Please design the pinion for the 6 mm motor of a hobby servo, 500,000 a year. Heights are from the motor's front face.

The shaft is 0.8 mm, ends at 1.2 mm, and has a straight knurl 0.86 mm over its crests from 0.1 mm up. The pinion must stay on it without glue. It drives a nylon wheel of 29 teeth, module 0.2, 25 degree pressure angle, profile shift −0.4 and tip radius 3.08 mm, on an axis 3.74 mm away, at 29:8. That wheel's teeth lie between 0.1 and 0.7 mm. Stall torque is 0.5 mN m, and free speed about 26,000 rpm at 6 V. The gears run greased, in ordinary room and outdoor air.

At module 0.2 this can't be a hobbed brass pinion from our shop, whose hobs start at module 0.3. It is injection moulded in nylon, which is tough enough for the knurl to bite into. The bore is 0.78 mm, for a press on the 0.8 mm shaft.

Eight teeth of 25 degrees would be undercut below a profile shift of about 0.29, so they get 0.4. That leaves 0.23 mm of wall between the bore and the tooth roots. The tooth load is small, about 0.6 N at stall.

The pinion grips 1.1 mm of shaft and ends in a solid 0.6 mm cap. The cap meets the shaft's tip and so sets the height when the pinion is pressed on. It also takes the gate in its middle, which keeps a knit line out of the stretched hub. Nylon swells by about 0.7 % in room air, or 0.026 mm over both gears. The centre distance has 0.04 mm to spare.

The part in CadQuery (millimetres):

```python
"""Motor pinion. Pressed onto the motor's knurled shaft until its cap meets the shaft's tip. z = 0 is its open end, 0.1 mm above the motor's front face."""

import math
import cadquery as cq

SMALL_LEAD_IN = 0.1
STAGES = [
    (0.2, 3.7, (8, 0.4, 1.06), (29, -0.4, 3.08)),
    (0.2, 3.9, (8, 0.4, 1.06), (31, -0.4, 3.28)),
    (0.25, 4.2, (8, 0.4, 1.33), (25, -0.09, 3.42)),
    (0.25, 4.2, (11, 0.35, 1.71), (22, -0.04, 3.03)),
    (0.275, 4.2, (9, 0.35, 1.6), (21, -0.07, 3.2)),
]
PRESSURE_ANGLE = 25
ROOT_CLEARANCE = 0.1  # modules
CENTRE_PLAY = 0.02  # the motor's axis stands 0.02 further off still, as nylon swells; teeth and bore need a precision mould, good to 0.01
CENTRES = [centres + CENTRE_PLAY for _, centres, _, _ in STAGES]
PINION_GRIP = 1.1
PINION_CAP = 0.6
PINION_PRESS = 0.02
MOTOR_SHAFT_D = 0.8


def polar(r, degrees):
    return r * math.cos(math.radians(degrees)), r * math.sin(math.radians(degrees))


def spur(z, module, teeth, shift, tip, mate_reach, first_tooth):
    """An involute spur gear's outline, with the middle of a tooth at the angle first_tooth; its mate's tips reach in to mate_reach."""
    alpha = math.radians(PRESSURE_ANGLE)
    base = module * teeth / 2 * math.cos(alpha)
    root = mate_reach - ROOT_CLEARANCE * module
    hollow = root + 0.3 * module  # where the round root begins
    start = max(base, hollow)
    at_pitch = (math.pi / 2 + 2 * shift * math.tan(alpha)) / teeth

    def half(r):
        a = math.acos(base / r)
        return math.degrees(at_pitch + math.tan(alpha) - alpha - math.tan(a) + a)

    radii, step = [start + (tip - start) * (k / 5) ** 1.5 for k in range(6)], 360 / teeth
    outline = cq.Workplane("XY", origin=(0, 0, z)).moveTo(*polar(hollow, first_tooth - half(start)))
    for k in range(teeth):
        middle = first_tooth + k * step
        rising = [polar(r, middle - half(r)) for r in radii]
        falling = [polar(r, middle + half(r)) for r in reversed(radii)]
        if hollow < start:
            outline = outline.lineTo(*rising[0])
        outline = (
            outline.spline(rising[1:], includeCurrent=True)
            .threePointArc(polar(tip, middle), falling[0])
            .spline(falling[1:], includeCurrent=True)
        )
        if hollow < start:
            outline = outline.lineTo(*polar(hollow, middle + half(start)))
        outline = outline.threePointArc(polar(root, middle + step / 2), polar(hollow, middle + step - half(start)))
    return outline.close()


def pinion_outline(z, stage, tooth_at):
    module, _, pinion, wheel = STAGES[stage]
    return spur(z, module, *pinion, CENTRES[stage] - wheel[2], tooth_at)


bore = MOTOR_SHAFT_D - PINION_PRESS
pinion = (
    pinion_outline(0, 0, 0)
    .extrude(PINION_GRIP + PINION_CAP)
    .cut(cq.Workplane("XY").circle(bore / 2).extrude(PINION_GRIP))
    .faces("<Z")
    .edges(cq.selectors.NearestToPointSelector((0, 0, 0)))
    .chamfer(SMALL_LEAD_IN)
)

result = pinion
```
